Inside each arm of a powered gait trainer, a rocker passes the hip drive's force to the thigh. We need the shaft it swings on. The same part, used twice more in each arm, is also the hard stop that the thigh meets at either end of its travel. Six go into a machine, 180 a year.

The arm is a box of two aluminium plates, each 6 mm thick and 55 mm apart inside; they can be bored to suit. The rocker sits midway between them, with a plain bush of 16 mm bore and 20 mm length. It swings back and forth at every step, with up to 5.5 kN on the shaft. As a stop, the part takes about 1.7 kN.

The outer plate goes on last, and the shafts should help to hold the two plates at their distance.

Bending sets the material. With 5.5 kN spread over the bush and the plates' middles 61 mm apart, the moment is 2,750 N × 25.5 mm = 70 N m. On a 16 mm shaft that means 70,000 / 399 mm³ = 176 MPa, reversing with every step. I take 42CrMo4, turned at both ends and ground to 15.96 mm for the bush.

The middle is 55 mm long and ends in square shoulders, which set the distance between the plates. A spigot of 11.96 mm enters each plate. It is 5.8 mm long, 0.2 less than the plate, so that a washer under the end screw pulls the plate against the shoulder and not against the shaft's end.

Each end is tapped M5, 14 mm deep. The part is symmetrical and can't be fitted the wrong way round. As a stop it is loaded far less, so no second design is needed.

The part in build123d (millimetres):

```python
"""Rocker shaft. Two more are the hip's stops."""

import math
from build123d import *

ARM_T = 6
ARM_GAP = 55
ROCKER_SHAFT_D = 16
SPIGOT = (12, ARM_T - 0.2)
PITCH = {3: 0.5, 4: 0.7, 5: 0.8, 6: 1, 8: 1.25, 10: 1.5, 12: 1.75}
CORE = {3: 2.5, 4: 3.3, 5: 4.2, 6: 5, 8: 6.8, 10: 8.5, 12: 10.2}
SHAFT_PLAY = 0.04
SIDES = {-1: "right", 1: "left"}
Z = Vector(0, 0, 1)


def polar(r, angle, centre=(0, 0)):
    return centre[0] + r * math.cos(math.radians(angle)), centre[1] + r * math.sin(math.radians(angle))


def heading(a, b):
    return math.degrees(math.atan2(b[1] - a[1], b[0] - a[0]))


def turn_at(a, b, c):
    return (heading(b, c) - heading(a, b) + 180) % 360 - 180


def outline(points):
    """A face through corners (x, y) or (x, y, radius)."""
    if sum(a[0] * b[1] - a[1] * b[0] for a, b in zip(points, points[1:] + points[:1])) < 0:
        points = points[::-1]
    corners = []
    for a, b, c in zip(points[-1:] + points[:-1], points, points[1:] + points[:1]):
        reach = (b[2] if len(b) > 2 else 0) * math.tan(math.radians(abs(turn_at(a, b, c))) / 2)
        corners.append((polar(reach, heading(b, a), b), polar(1, heading(a, b)), polar(reach, heading(b, c), b)))
    return closed_face(corners)


def closed_face(corners):
    """Joins arcs (start, tangent, end) by straight lines."""
    edges = []
    for (start, tangent, end), (following, _, _) in zip(corners, corners[1:] + corners[:1]):
        if math.dist(start, end) > 1e-6:
            edges.append(Edge.make_tangent_arc(start, tangent, end))
        if math.dist(end, following) > 1e-6:
            edges.append(Edge.make_line(end, following))
    return Face(Wire(edges))


def rod(at, way, d, length, mode=Mode.ADD):
    add(Solid.make_cylinder(d / 2, length, Plane(at, z_dir=way)), mode=mode)


def spun(points, mode=Mode.ADD):
    """Revolves corners (radius, z) about Z."""
    revolve(Plane.XZ * outline(points), Axis.Z, mode=mode)


def tapped(at, way, d, depth):
    """A blind thread, with its core drilled three pitches deeper."""
    rod(at, way, d, depth, Mode.SUBTRACT)
    rod(at, way, CORE[d], depth + 3 * PITCH[d], Mode.SUBTRACT)


r = (ROCKER_SHAFT_D - SHAFT_PLAY) / 2
middle = ()

half, spigot, end = ARM_GAP / 2, (SPIGOT[0] - SHAFT_PLAY) / 2, ARM_GAP / 2 + SPIGOT[1]
side = [*middle, (r, half - 0.5), (r - 0.5, half), (spigot, half), (spigot, end - 0.4), (spigot - 0.4, end), (0, end)]
with BuildPart() as shaft:
    spun([(a, -b) for a, b in side[::-1]] + side)
    for s in SIDES:
        tapped((0, 0, s * end), -s * Z, 5, 14)

result = shaft.part
```
